Two leads leave a motor under this cap, which presses their seal and grips their sheaths. Datum: the flat pad below, at the middle of four M3 screws at x = ±14, y = ±6.5; y points the way the leads leave.

The leads are 7.2 mm (x = 4.6) and 6.4 mm (x = -4.6), with their middles 5.4 mm up. They come in from the front and turn down behind y = 1 into a window 18 x 11.

A rubber gasket 1.5 mm thick lies under the cap and must be squeezed to 1.2, no further. Its block round the leads, from y = 8.5 to 18.7 at the pad and to 13.4 at the top, is 19.8 wide at the pad and tops out at 10.3 mm; it needs pressing on top and sides. Two beads run over its sides and top, at y = 9.6 and 12, and stand 0.6 mm proud. A clamp under the leads at y = 5 has ribs 3 mm apart. The cap must push the sheaths 0.6 mm down between them, to hold 100 N a lead.

Socket heads are 5.5 mm across. Stay under 21 mm high. The exit must meet IP65; 20,000 a year.

The gasket's squeeze must not depend on how hard the screws are pulled. Collars 1.2 mm high round the four holes stop the cap on the pad, which leaves the 1.5 mm rubber squeezed by 20%.

The cap is die-cast in A380 to its final size, with the screw holes cored, so nothing is machined. It is 36 mm wide, 32.5 long and 11 high above the gasket.

A tunnel 19.6 mm wide and 9 high runs in from the front. It is 0.1 mm tight on the rubber block at the top and 0.03 mm at the sides, which lean 3.5 degrees, so the cap wedges onto the block as it comes down. The seal rests on the block's two beads, which are 0.7 mm tight at the top and 0.63 mm at the sides.

Across the tunnel at y = 5 hangs a jaw 2 mm wide with a hollow for each lead. It stands over the gap between the clamp's ribs and presses 0.6 mm into the sheaths. The screw heads sit in wells 5.8 mm across at the floor. Sides and ends slope in toward the top.

CAD program (FreeCAD, mm):

```python
"""Cable cap. z = 0 is its underside on the squeezed gasket, 1.2 above the pad; PAD_Y and LEAD_Y are heights above the motor's axis."""

import math
import FreeCAD as App
import Part
from FreeCAD import Vector

DRAFT_OUT = 1.6
DRAFT_IN = 3
CAST_R, ROOT_R = 1, 0.8
PAD_Y = 39
CAP_W, CAP_TOP_W, CAP_H, CAP_SIDE_H = 36, 17, 11, 7
CAP_FRONT, CAP_FRONT_TOP, CAP_REAR, CAP_REAR_TOP, CAP_REAR_H = 19, 12.5, 13.5, 10, 8.5
CAP_SCREW_X, CAP_SCREW_Y, CAP_CBORE_D, CAP_SEAT = 28, 13, 6, 4
TUNNEL_W, TUNNEL_H, TUNNEL_REAR, TUNNEL_R = 19.6, 9, 11, 3
CAP_SEAL_T = 1.5
CAP_SQUEEZE = 0.3
CAP_LIFT, CAP_COLLAR_D = CAP_SEAL_T - CAP_SQUEEZE, 5.4  # collars round the screws stop the cap on the pad
SADDLE_Y = 5
JAW_W, JAW_Z, BITE = 2, 5.4, 0.6  # the cap's jaw and the clamp's two ribs each press that far into the sheaths: about 150 N a lead
CAP_Y = PAD_Y + CAP_LIFT
LEAD_X, LEAD_Y = 4.6, 44.4
POWER_D = 7.2
SIGNAL_D = 6.4
CLEARANCE = {2: 2.2, 2.5: 2.7, 3: 3.4, 4: 4.5}


def lean(depth, angle):
    return depth * math.tan(math.radians(angle))


def outline(points, height=0.0, inset=0.0):
    """A wire at that height, set in from the convex corners (x, y) or (x, y, corner radius), which run counterclockwise."""
    corners = []
    for i, (x, y, *radius) in enumerate(points):
        corner = Vector(x, y, 0)
        before, after = points[i - 1], points[(i + 1) % len(points)]
        back = (Vector(before[0], before[1], 0) - corner).normalize()
        ahead = (Vector(after[0], after[1], 0) - corner).normalize()
        angle = back.getAngle(ahead)
        inward = (back + ahead) * (1 / math.sin(angle))
        corner = corner + inward * inset + Vector(0, 0, height)
        if radius:
            r = radius[0] - inset
            reach = r / math.tan(angle / 2)
            middle = corner + inward * r - Vector(inward).normalize() * r
            corners.append((corner + back * reach, middle, corner + ahead * reach))
        else:
            corners.append((corner,))
    edges = []
    for i, corner in enumerate(corners):
        if len(corner) == 3:
            edges.append(Part.Arc(*corner).toShape())
        edges.append(Part.LineSegment(corner[-1], corners[(i + 1) % len(corners)][0]).toShape())
    return Part.Wire(edges)


def drafted(points, height, angle):
    """A solid on that outline, its walls leaning inwards."""
    return Part.makeLoft([outline(points), outline(points, height, lean(height, angle))], True, True)


def prism(points, travel):
    return Part.Face(Part.makePolygon(points + points[:1])).extrude(travel)


CAP_SCREWS = [(i * CAP_SCREW_X / 2, j * CAP_SCREW_Y / 2) for i, j in ((1, 1), (-1, 1), (-1, -1), (1, -1))]
LEADS = ((LEAD_X, POWER_D), (-LEAD_X, SIGNAL_D))
CAP_PLAN = [(CAP_W / 2, CAP_FRONT, CAST_R), (-CAP_W / 2, CAP_FRONT, CAST_R), (-CAP_W / 2, -CAP_REAR_TOP), (-CAP_TOP_W / 2, -CAP_REAR), (CAP_TOP_W / 2, -CAP_REAR), (CAP_W / 2, -CAP_REAR_TOP)]
CAP_NOSE_H, TUNNEL_DRAFT = 1, DRAFT_IN + 0.5


def cap_tunnel(height):
    x, rear, front, r = TUNNEL_W / 2, -TUNNEL_REAR, 2 * CAP_FRONT - TUNNEL_REAR, TUNNEL_R + 1
    tunnel = drafted([(x, front, r), (-x, front, r), (-x, rear, r), (x, rear, r)], height, TUNNEL_DRAFT)
    return tunnel.makeFillet(TUNNEL_R, [e for e in tunnel.Edges if e.CenterOfMass.z > height - 1e-4])


def lead_ways(height):
    """Both leads, with their middles at that height."""
    return [Part.makeCylinder(d / 2, CAP_FRONT, Vector(x, CAP_FRONT, height), Vector(0, -1, 0)) for x, d in LEADS]


def cap_room():
    """The tunnel, less the jaw that presses the leads down between the cord clamp's ribs."""
    tunnel, root = cap_tunnel(TUNNEL_H), JAW_W / 2 + lean(TUNNEL_H - JAW_Z, 2 * DRAFT_IN)
    section = [(SADDLE_Y - JAW_W / 2, JAW_Z), (SADDLE_Y + JAW_W / 2, JAW_Z), (SADDLE_Y + root, TUNNEL_H), (SADDLE_Y - root, TUNNEL_H)]
    jaw = prism([Vector(-TUNNEL_W, y, z) for y, z in section], Vector(2 * TUNNEL_W, 0, 0))
    jaw = jaw.cut(lead_ways(LEAD_Y - CAP_Y - BITE))
    room = tunnel.cut(jaw).removeSplitter()
    roots = [e for e in room.Edges if e.CenterOfMass.z > TUNNEL_H - 1e-4 and abs(e.CenterOfMass.y - SADDLE_Y) < JAW_W]
    return room.makeFillet(ROOT_R, roots)


tunnel, far = cap_room(), CAP_FRONT + 1
pin, well = CLEARANCE[3] / 2, CAP_CBORE_D / 2

cap = drafted(CAP_PLAN, CAP_H, DRAFT_OUT)
roof = [(CAP_W / 2, 0), (CAP_W / 2, CAP_SIDE_H), (CAP_TOP_W / 2, CAP_H), (-CAP_TOP_W / 2, CAP_H), (-CAP_W / 2, CAP_SIDE_H), (-CAP_W / 2, 0)]
cap = cap.common(prism([Vector(x, -far, z) for x, z in roof], Vector(0, 2 * far, 0)))
side = [(CAP_FRONT, 0), (CAP_FRONT, CAP_NOSE_H), (CAP_FRONT_TOP, CAP_H), (-CAP_REAR_TOP, CAP_H), (-CAP_REAR, CAP_REAR_H), (-CAP_REAR, 0)]
cap = cap.common(prism([Vector(-far, y, z) for y, z in side], Vector(2 * far, 0, 0)))
cap = cap.cut(tunnel)

collars, cores = [], []
for x, y in CAP_SCREWS:
    foot = Vector(x, y, -CAP_LIFT)
    collar = Part.makeCone(CAP_COLLAR_D / 2, CAP_COLLAR_D / 2 + lean(CAP_LIFT, DRAFT_IN), CAP_LIFT, foot)
    collars.append(collar.cut(Part.makeCone(pin + lean(CAP_LIFT, DRAFT_IN), pin, CAP_LIFT, foot)))
    # cored from above
    cores.append(Part.makeCone(pin, pin + lean(CAP_SEAT, DRAFT_IN), CAP_SEAT, Vector(x, y, 0)))
    cores.append(Part.makeCone(well - 0.1, well - 0.1 + lean(CAP_H, DRAFT_IN), CAP_H, Vector(x, y, CAP_SEAT)))
cap = cap.fuse(collars).removeSplitter()
cap = cap.cut(cores)

result = cap.removeSplitter()
Part.show(result)
```
